- Turning output of a harmonic gearbox: takes torque from a thin steel cup and carries a robot link with no other support.
- Datum: the cup's clamping face, z = 0; the link's face is at z = 14.5.
- Cup side: boss 26 across, six M5 screws on a 19 circle from 45°, 7.5 deep; three 2.5 dowels on a 17.5 circle from 15°, 5.7 deep; a 9.98 plug, 5.5 deep, sealed by an O-ring.
- Link side: six M5 on a 27 circle from 15°, 10 deep; spigot 10 x 6; three 3 mm pins on a 15 circle from 15°.
- Rollers: 26, 4 x 3.8, crossed at 45°, on a 42.5 circle at z = 5. The outer race starts at 43.5.
- Lip seal for a 38 shaft, z = 10 to 14.
- 91 N m peak torque, 73 N m tilt, 2,030 N axial, 1,360 N radial.
- 1,500 a year.

The rollers need a hard track and the link needs stiff support close to it, so the inner race is ground straight into the flange. The part is turned from 100Cr6 bar, drilled and tapped. Its rim is then induction hardened, and raceway, seal land and faces are ground.

The rim is 41.5 across, 1 mm inside the outer race on each side. Its groove has 45° flanks and a 1 mm flat relief at the bottom for the wheel. That bottom still lies 2.4 mm outside the link's threads.

One 10 mm bore centres the plug from one side and the link from the other. The cup's threads run right through, so thread locker on its screws has to seal them; its dowel holes are blind, 6.5 deep, and keep grease in.

The link's pin holes leave only 1.0 mm to the bore and 0.8 to the cup's threads, so those pins locate the link and the screws' friction carries the torque. That takes class 12.9 screws at 9 N m: each clamps with about 9 kN, and at a friction of 0.15 the six hold 6 x 9,000 x 0.15 x 0.0135 = 109 N m against the peak of 91.

CAD program (CadQuery, mm):

```python
"""Output flange. The output, with the inner raceway ground into its rim."""

import math
import cadquery as cq

ADAPTER_H = 18.5
HOUSING_H = 20
RING_H = 12.5
COLLAR_H = 4
OUTPUT_D = 38
FACE_D, FACE_H = 34, 0.5  # raised mounting face of the output
CENTRE_BORE = 10  # H7, centres the driven link
EDGE = 0.5
LEAD = 0.3
ROOT = 0.4
OUTPUT_THREADS = (27, 6, 15)
CUP_SCREWS = (19, 6, 45)
LINK_DOWELS = (15, 3, 15)  # blind holes in the output face, for the driven link's dowels
CUP_DOWELS = (17.5, 3, 15)  # between the cup screws, 1.5 d from the centre bore and 1.7 d from the boss's rim
M3, M4, M5 = 3, 4, 5
PITCH = {M3: 0.5, M4: 0.7, M5: 0.8}
OUTPUT_THREAD_L = 10
OUTPUT_SINK_D = 5.4
LINK_DOWEL_D = 3
CUP_DOWEL_D = 2.5
CUP_DOWEL_SINK_D = 3.1
CUP_DOWEL_HOLE_L, LINK_DOWEL_HOLE_L = 6.5, 5
RUN_OUT = 3  # pitches of drilled hole under a blind thread
CUP_L = 25
ROLLER_D = 4
ROLLER_CIRCLE = 42.5
RACE_GAP = 1  # between inner and outer ring
RACE_IN_D = ROLLER_CIRCLE - RACE_GAP
VEE = ROLLER_D / math.sqrt(2)  # from a roller's centre to the apex of each groove
RELIEF_W = 1  # wheel run-out at the apex of each groove
ROLLER_H = 7.5  # above the housing
Z_CUP = 16
Z_HOUSING = ADAPTER_H
Z_RING = Z_HOUSING + HOUSING_H
Z_ROLLERS = Z_RING + ROLLER_H
Z_SEAL = Z_RING + RING_H
Z_OUTPUT = Z_CUP + CUP_L
Z_TOP = Z_SEAL + COLLAR_H + FACE_H
OUTPUT_H = Z_TOP - Z_OUTPUT


def at(body, circle, flipped=False):
    """The places of a hole circle on the top of the body; flipped ones are entered from below."""
    d, count, first = circle
    face = body.faces("<Z" if flipped else ">Z").workplane(origin=(0, 0, 0))
    return face.polarArray(d / 2, -first if flipped else first, 360, count)


def blind_thread(body, circle, d, length, sink_d):
    """A tapped hole at each place of the circle, with its countersink and the drilled run-out below it."""
    body = at(body, circle).cskHole(d, sink_d, 90, length)
    return at(body, circle).hole(d - PITCH[d], length + RUN_OUT * PITCH[d])


mid, mouth = Z_ROLLERS - Z_OUTPUT, VEE - RACE_GAP / 2
apex_d, land = ROLLER_CIRCLE - 2 * VEE, Z_SEAL - Z_OUTPUT - EDGE
bore_r, race_r, apex_r, output_r = CENTRE_BORE / 2, RACE_IN_D / 2, apex_d / 2, OUTPUT_D / 2

flange = (
    cq.Workplane("XZ")
    .moveTo(bore_r, LEAD)
    .lineTo(bore_r + LEAD, 0)
    .lineTo(race_r - EDGE, 0)
    .lineTo(race_r, EDGE)
    # roller groove
    .lineTo(race_r, mid - mouth)
    .lineTo(apex_r + RELIEF_W / 2, mid - RELIEF_W / 2)
    .lineTo(apex_r, mid - RELIEF_W / 2)
    .lineTo(apex_r, mid + RELIEF_W / 2)
    .lineTo(apex_r + RELIEF_W / 2, mid + RELIEF_W / 2)
    .lineTo(race_r, mid + mouth)
    # land and boss
    .lineTo(race_r, land - LEAD)
    .lineTo(race_r - LEAD, land)
    .lineTo(output_r + ROOT, land)
    .tangentArcPoint((output_r, land + ROOT), relative=False)
    .lineTo(output_r, OUTPUT_H - FACE_H - EDGE)
    .lineTo(output_r - EDGE, OUTPUT_H - FACE_H)
    # raised mounting face
    .lineTo(FACE_D / 2, OUTPUT_H - FACE_H)
    .lineTo(FACE_D / 2 - FACE_H, OUTPUT_H)
    .lineTo(bore_r + EDGE, OUTPUT_H)
    .lineTo(bore_r, OUTPUT_H - EDGE)
    .close()
    .revolve(360, (0, 0, 0), (0, 1, 0))
)

flange = blind_thread(flange, OUTPUT_THREADS, M5, OUTPUT_THREAD_L, OUTPUT_SINK_D)
flange = at(flange, CUP_SCREWS).cskHole(M5, OUTPUT_SINK_D, 90)
flange = at(flange, LINK_DOWELS).hole(LINK_DOWEL_D, LINK_DOWEL_HOLE_L)
for circle, d, sink_d, depth in ((CUP_SCREWS, M5, OUTPUT_SINK_D, 1), (CUP_DOWELS, CUP_DOWEL_D, CUP_DOWEL_SINK_D, CUP_DOWEL_HOLE_L)):
    flange = at(flange, circle, flipped=True).cskHole(d, sink_d, 90, depth)

result = flange
```
